We need a clear cover for a 48-well cell culture tray. It must pass gas, hinder dust, keep condensate from crossing between wells, and seat one way round only.

Heights are from the tray's foot, positions from its centre. The tray's upper wall is 124 x 82 mm at a shoulder 12 mm up and leans in 1° to its top at 19.5 mm. There its inner edge is 122.2 x 80.2 mm. Its corners are R12 at the +X end and R0.7 at the other. The 8 x 6 wells, at 13.1 mm pitch and centred, have rims 11.6 mm inside and 12.6 mm outside, also at 19.5 mm.

Another tray stands on top with up to 10 N. Its foot is 127.76 x 85.48 mm outside and 124.76 x 82.48 mm inside, hollow for 1.8 mm up.

Lifting force stays below 0.5 N. Use is humid, at 37 °C, after irradiation. Yearly need: 500,000.

Gravity is enough to hold this lid, so it has no catch or seal and lifts with its own 0.18 N. It is injection moulded in clear medical polystyrene, with a 1.2 mm panel and a 1.1 mm skirt.

Six supports, 0.9 mm high, rest on the tray's upper wall and leave air gaps between them. The skirt stops 1 mm above the shoulder to let air in. Slim ribs inside it centre the lid with 0.25 mm of play a side.

Each well gets its own ring, 0.6 mm high, ending 0.3 mm above the rim. The rings are 0.6 mm apart at their tips, so condensate gathers at its own well.

Two broad corners follow the tray's R12. Reversed, they land on its square corners and that end stays 6.5 mm up.

A 1 mm ridge locates the next tray's foot, with 0.24 mm a side across. A 3 mm gap in it drains water. The gate's mark sits in a shallow dimple between the four middle rings.

CAD program (CadQuery, mm):

```python
"""Lid."""

import cadquery as cq

LENGTH = 127.76
SHEET = 1.2
DRAFT = 1
EDGE_R, INSIDE_R = 0.2, 0.35  # panel's outer edge; inside corner of skirt and ceiling
TOP_LENGTH, TOP_WIDTH = 124, 82  # SBS top
TOP_CORNER_R, KEY_R = 0.7, 12
HEIGHT = 19.5
COLUMNS, ROWS, PITCH = 8, 6, 13.1  # wells 48
MOUTH_D = 11.6
RIM_D = 12.6  # each well's own rim above the deck, 0.5 clear of the next and 1 clear of the wall
LID_GAP = 0.4  # round the upper wall, as an SBS lid
SKIRT_WALL, SKIRT_Z = 1.1, 13  # SBS lid: 127 x 85, and 6.5 down over the plate
LEAD_IN = 0.5  # at the skirt's mouth and on the stacking ridge
PAD_SPAN, PAD_HEIGHT = 4 * PITCH, 0.9  # supports that rest on the rim
PAD_LENGTH, PAD_WIDTH = 3.6, 1.4
GUIDE_R, GUIDE_SUNK, GUIDE_DRAFT = 0.6, 0.25, 4  # centring ribs in the skirt
RING_ROOT, RING_TIP, RING_HEIGHT = 0.8, 0.4, 0.6  # condensation rings, 0.6 apart at their tips
RIDGE_WIDTH, RIDGE_HEIGHT, LOW_DRAFT = 1.2, 1, 5  # stacking ridge
RIDGE_GAP = 3  # at the square end; lets water run off the panel
DIMPLE_D, DIMPLE_DEPTH, DIMPLE_SLOPE = 4, 0.3, 45  # sinks the gate's mark below the panel
CEILING_Z = HEIGHT + PAD_HEIGHT
PANEL_Z = CEILING_Z + SHEET
RING_D = (MOUTH_D + RIM_D) / 2


def keyed(grow):
    """The upper wall's outline at the shoulder, grown all round. Two broad corners key the lid."""
    return (
        cq.Sketch()
        .rect(TOP_LENGTH + 2 * grow, TOP_WIDTH + 2 * grow)
        .vertices(">X")
        .fillet(KEY_R + grow)
        .reset()
        .vertices("<X")
        .fillet(TOP_CORNER_R + max(grow, 0))
        .reset()
    )


skirt_length, skirt_width = TOP_LENGTH + 2 * LID_GAP, TOP_WIDTH + 2 * LID_GAP
ring = (
    cq.Workplane("XZ")
    .polyline([
        (RING_D / 2 + RING_ROOT / 2, CEILING_Z),
        (RING_D / 2 - RING_ROOT / 2, CEILING_Z),
        (RING_D / 2 - RING_TIP / 2, CEILING_Z - RING_HEIGHT),
        (RING_D / 2 + RING_TIP / 2, CEILING_Z - RING_HEIGHT),
    ])
    .close()
    .revolve(360, (0, 0, 0), (0, 1, 0))
)

# Panel and skirt
skirt = cq.Workplane("XY", origin=(0, 0, SKIRT_Z))
cavity = (
    skirt.placeSketch(keyed(LID_GAP))
    .extrude(CEILING_Z - SKIRT_Z, taper=DRAFT)
    .edges(">Z")
    .fillet(INSIDE_R)
)
lid = (
    skirt.placeSketch(keyed(LID_GAP + SKIRT_WALL))
    .extrude(PANEL_Z - SKIRT_Z, taper=DRAFT)
    .edges(">Z")
    .fillet(EDGE_R)
    .cut(cavity)
)
mouth = lid.faces("<Z").val().innerWires()[0]
lid = lid.newObject(mouth.Edges()).chamfer(LEAD_IN)

# The stacking ridge has the upper wall's outline, so that a plate's base or another lid goes over it
panel = cq.Workplane("XY", origin=(0, 0, PANEL_Z))
ridge = (
    panel.placeSketch(keyed(0))
    .extrude(RIDGE_HEIGHT, taper=LOW_DRAFT)
    .edges(">Z")
    .chamfer(LEAD_IN)
    .cut(panel.placeSketch(keyed(-RIDGE_WIDTH)).extrude(RIDGE_HEIGHT, taper=-LOW_DRAFT))
    .cut(
        cq.Workplane("XY", origin=(-LENGTH / 4, 0, PANEL_Z))
        .rect(LENGTH / 2, RIDGE_GAP)
        .extrude(RIDGE_HEIGHT, taper=-LOW_DRAFT)
    )
)
lid = lid.union(ridge)

# Each well has a ring of its own over its rim, which keeps condensate from running across the ceiling
rings = (
    cq.Workplane("XY")
    .rarray(PITCH, PITCH, COLUMNS, ROWS)
    .eachpoint(lambda loc: ring.val().moved(loc))
)
lid = lid.union(rings)

# Supports hold the rings clear of the mouths, and air passes between them
pads = (
    cq.Workplane("XY", origin=(0, 0, CEILING_Z))
    .rarray(PAD_SPAN, skirt_width + PAD_WIDTH - PAD_LENGTH, 2, 2)
    .slot2D(PAD_LENGTH, PAD_WIDTH, 90)
    .rarray(skirt_length + PAD_WIDTH - PAD_LENGTH, 1, 2, 1)
    .slot2D(PAD_LENGTH, PAD_WIDTH)
    .extrude(-PAD_HEIGHT, taper=LOW_DRAFT)
)
lid = lid.union(pads)

# A centring rib runs out below each support
guides = (
    cq.Workplane("XY", origin=(0, 0, CEILING_Z))
    .rarray(PAD_SPAN, skirt_width + 2 * GUIDE_SUNK, 2, 2)
    .circle(GUIDE_R)
    .rarray(skirt_length + 2 * GUIDE_SUNK, 1, 2, 1)
    .circle(GUIDE_R)
    .extrude(SKIRT_Z + 2 * LEAD_IN - CEILING_Z, taper=GUIDE_DRAFT)
)
lid = lid.union(guides)

# Dimple of the gate, between the four middle rings; the ceiling dips under it to keep the wall even
dip = (
    cq.Workplane("XY", origin=(0, 0, CEILING_Z))
    .circle(DIMPLE_D / 2 + DIMPLE_DEPTH)
    .extrude(-DIMPLE_DEPTH, taper=DIMPLE_SLOPE)
)
dimple = (
    cq.Workplane("XY", origin=(0, 0, PANEL_Z))
    .circle(DIMPLE_D / 2)
    .extrude(-DIMPLE_DEPTH, taper=DIMPLE_SLOPE)
)
result = lid.union(dip).cut(dimple)
```
